Rinse water flung off a spinning silicon wafer runs down a lifting shield and has to be caught and led to a drain, without reaching the spindle bearings below. About the spindle's axis, with heights from the deck, the bowl stands on a bearing housing 72 across at height 62 with three M5 threads on a 59 circle; a shaft of 31.75 turns through it and carries a chuck whose skirt, 52 across, ends at 181; the shield's skirt is 346 inside and 354 outside, and its lower edge travels from 72 to 172. A G1/2 hose nipple leaves downward 131.5 from the axis, the shield's arm passes at height 190, and its lifting column stands 197 from the axis, in line with one of the M5 threads; seen from above, the nipple lies 81.25° anticlockwise from that column, over a hole of 56 in the deck for its hose; the water is pure, with traces of silicon, at 2 L/min, and the demand is 30 bowls a year.

Water must find the drain and never the shaft, and both needs are met by a round section, so the bowl is turned in one piece from a PVC disc. Thirty a year would not repay a mould, and PVC neither rusts nor taints pure water.

A standpipe rises in the middle, 35 inside and 45 outside. The shaft turns in it with 1.6 all round. It ends at 178, 3 below the chuck's skirt, which is wider and drips outside it.

The outer wall is 370 across and 5 thick, so the shield's skirt moves inside with a gap of 3. Its rim is also at 178. The raised shield still reaches 6 below that, and the arm of the lowered one clears it by 12.

The floor falls from 68 near the hub, and from 61 at the wall, to a flat gutter at 56. The drain opens there. The gutter is 8 thick to give the nipple over four turns of thread. The three screw holes lie outside the standpipe, with room for sealing washers.

The model, in OpenSCAD:

```openscad
// Spinner bowl.

$fn = 360;
eps = 0.01;

G_HALF = 20.96;
CLEAR = 5.5;  // M5 clearance

STATION_TOP = 62;
SHIELD_TOP = 190;
BOWL_D = 370;
BOWL_DRAIN = [20, 130];
GUTTER_Z = 48;
SCREW_RING_D = 59;
SCREW_COUNT = 3;
SCREW_LENGTH = 16;

floor_z = STATION_TOP + 6;
gutter = GUTTER_Z + 8;
rim = SHIELD_TOP - 12;

function unit(v) = v / norm(v);

// Points of an arc of radius r that rounds the corner between two neighbours.
function rounded(before, corner, after, r, steps = 16) =
    let (
        a = unit(before - corner),
        b = unit(after - corner),
        half = acos(a * b) / 2,
        centre = corner + unit(a + b) * r / sin(half),
        from = corner + a * r / tan(half) - centre,
        start = atan2(from[1], from[0]),
        turn = sign(a[1] * b[0] - a[0] * b[1]) * (180 - 2 * half)
    )
    [for (i = [0 : steps])
        centre + r * [cos(start + turn * i / steps), sin(start + turn * i / steps)]];

module bowl_profile() {
    outer = BOWL_D / 2;
    inner = outer - 5;
    polygon(concat(
        [[17.5, STATION_TOP], [45, STATION_TOP], [110, GUTTER_Z]],
        rounded([110, GUTTER_Z], [outer, GUTTER_Z], [outer, rim], 4),
        [[outer, rim], [inner, rim]],
        rounded([inner, rim], [inner, gutter + 5], [150, gutter], 5),
        [[150, gutter], [113, gutter], [45, floor_z],
         [22.5, floor_z], [22.5, rim], [17.5, rim]]
    ));
}

difference() {
    rotate_extrude() bowl_profile();

    // drain
    translate([BOWL_DRAIN[0], BOWL_DRAIN[1], GUTTER_Z - eps])
        cylinder(d = G_HALF, h = gutter - GUTTER_Z + 2 * eps);

    // station top screws
    for (k = [0 : SCREW_COUNT - 1])
        rotate([0, 0, 360 * k / SCREW_COUNT])
            translate([SCREW_RING_D / 2, 0, floor_z - SCREW_LENGTH])
                cylinder(d = CLEAR, h = SCREW_LENGTH + eps);
}
```
